In a sealed switch box, 3,000 a year, this shaft follows a drive shaft through 90° and turns two switch cams and an indicator. Heights are from the box's underside: the drive shaft ends at -10 mm with a slot 4 mm wide and deep and an M6 centre hole; the box's bearing is a 10 mm bore from 6 to 20 mm, and the cover's a 10.1 mm bore from 40 to 48 mm, both to be kept watertight. The cams are 4 mm thick, start at 21.1 and 31.6 mm, are pushed apart by a spring, have 40 inner teeth of module 0.3 and must slide free of the shaft by hand to be reset; the indicator drops on from above, rests at 64.9 mm, and has a hole 7.2 mm across flats from 58.5 mm up.

Stainless 303 cuts freely and does not rust where the shaft leaves the box. It is turned to 9.94 mm with two 12.6 mm collars for the splines; flats and splines are cut afterwards.

At the foot, a tang 3.9 mm thick reaches 3.5 mm into the slot. Below it a 4.9 mm pin enters the 5 mm core of the M6 thread and keeps the two shafts in line.

Two splines of 40 teeth set the cams in steps of 9°. Each is only 2 mm long, so a cam pushed against the spring comes free, turns and slides back. Clip grooves at 20.1 and 35.6 mm hold the cams, and one at 4.5 mm keeps the shaft in the box.

Grooves of 7.6 mm at 13 and 44 mm take O-rings in the two bearings. The top has flats 7 mm across and a 2 mm chamfer that finds the indicator's hole.

The model, in build123d:

```python
"""Box shaft."""

from math import acos, cos, degrees, pi, radians, sin, tan
from build123d import *

PLAY = 0.1
LEAD_IN = 0.5
DRIVE_H = 20
DRIVE_SLOT = 4
BRACKET_H = 30
BASE_H = 30.5
COVER_H = 17.5
FLAG_TOP = 18.5
FLAG_WALL = 1.6
SHAFT_D = 10
HUB_LOW = 6
FLAT_Z = 58
FLAT_AF = 7
SHAFT_RINGS = (13, 44)
SHAFT_NOSE, SHAFT_PIN_D, SHAFT_PIN_L = 2, 4.9, 3.5  # the nose finds the indicator, the pin centres the tang in the drive shaft
SPLINE_M = 0.3
SPLINE_N = 40
SPLINE_L = 2
CAM_T = 4
CAM_Z = (21.1, 31.6)
CLIP_Z = (HUB_LOW - 1.5, CAM_Z[0] - 1, CAM_Z[1] + CAM_T)
SHAFT_FOOT, SHAFT_TOP = DRIVE_H - BRACKET_H - DRIVE_SLOT + 0.5, BASE_H + COVER_H + FLAG_TOP - FLAG_WALL
MIDDLE = (Align.CENTER, Align.CENTER)
UP, DOWN = (*MIDDLE, Align.MIN), (*MIDDLE, Align.MAX)
CUT = Mode.SUBTRACT


def polar(r, angle):
    return r * cos(radians(angle)), r * sin(radians(angle))


def contour(points):
    """A face through points; a third number is the radius of the arc that ends there, clockwise if positive."""
    with BuildSketch(mode=Mode.PRIVATE) as face:
        with BuildLine():
            for a, b in zip(points, points[1:] + points[:1]):
                RadiusArc(a[:2], b[:2], b[2]) if len(b) > 2 else Line(a[:2], b)
        make_face()
    return face.face() if face.face().normal_at().Z > 0 else -face.face()


def spun(profile):
    """Revolves a contour of (radius, height) points."""
    return Solid.revolve(Plane.XZ * contour(profile), 360, Axis.Z)


def turned(profile, mode=Mode.ADD, at=Location()):
    add(at * spun(profile), mode=mode)


def band(bore, d, z, h):
    return [(bore / 2, z), (d / 2, z), (d / 2, z + h), (bore / 2, z + h)]


def gland(root, cord, z):
    """An O-ring groove round a shaft: root diameter, lower flank and width."""
    width = round(1.35 * cord, 1)
    return root, z - width / 2, width


def grooves(rows):
    for root, z, width in rows:
        turned(band(root, root + 20, z, width), CUT)


def flats(across, z, h, count):
    with Locations((0, 0, z)), PolarLocations(across / 2 + 5, count, start_angle=90):
        Box(10, 30, h, align=UP, mode=CUT)


def gear(module, teeth, shift=0, backlash=0, addendum=1, dedendum=1.25):
    """Involute teeth of 20 degrees, one of them on +x."""
    r, slope = module * teeth / 2, radians(20)
    base, tip, root = r * cos(slope), r + (addendum + shift) * module, r - (dedendum - shift) * module
    thick = (module * (pi / 2 + 2 * shift * tan(slope)) - backlash) / (2 * r) + tan(slope) - slope
    start = max(base, root + 0.3 * module)
    flank = [(q, degrees(thick - tan(acos(base / q)) + acos(base / q))) for q in (start + (tip - start) * k / 4 for k in range(5))]
    flank.insert(0, (root, flank[0][1] + degrees(0.4 * (start - root) / root)))
    with BuildSketch(mode=Mode.PRIVATE) as face:
        with BuildLine():
            for a in (360 * k / teeth for k in range(teeth)):
                rise, fall = (Spline([polar(q, a + s * t) for q, t in flank]) for s in (-1, 1))
                RadiusArc(rise @ 1, fall @ 1, -tip)
                RadiusArc(fall @ 0, polar(root, a + 360 / teeth - flank[0][1]), -root)
        make_face()
    return face.face()


SHAFT_R = SHAFT_D / 2 - 0.03
SHAFT_GROOVES = [(8, z, 1.05) for z in CLIP_Z] + [gland(7.6, 1.5, z) for z in SHAFT_RINGS]
SPLINES = (CAM_Z[0] + 0.05, CAM_Z[1] + CAM_T - SPLINE_L)

with BuildPart() as p:
    with Locations((0, 0, SHAFT_FOOT)):
        Cylinder(SHAFT_R, SHAFT_TOP - SHAFT_FOOT, align=UP)
    chamfer(p.edges().sort_by(Axis.Z)[0], LEAD_IN)
    chamfer(p.edges().sort_by(Axis.Z)[-1], SHAFT_NOSE)
    with Locations((0, 0, SHAFT_FOOT)):
        Cylinder(SHAFT_PIN_D / 2, SHAFT_PIN_L, align=DOWN)
    chamfer(p.edges().sort_by(Axis.Z)[0], 2 * LEAD_IN)
    grooves(SHAFT_GROOVES)
    flats(DRIVE_SLOT - PLAY, SHAFT_FOOT - SHAFT_PIN_L, SHAFT_PIN_L + DRIVE_SLOT + 1, 2)
    flats(FLAT_AF, FLAT_Z, SHAFT_TOP - FLAT_Z, 2)
    spline = gear(SPLINE_M, SPLINE_N)
    extrude([Pos(0, 0, z) * spline for z in SPLINES], SPLINE_L, dir=(0, 0, 1))

result = p.part
```
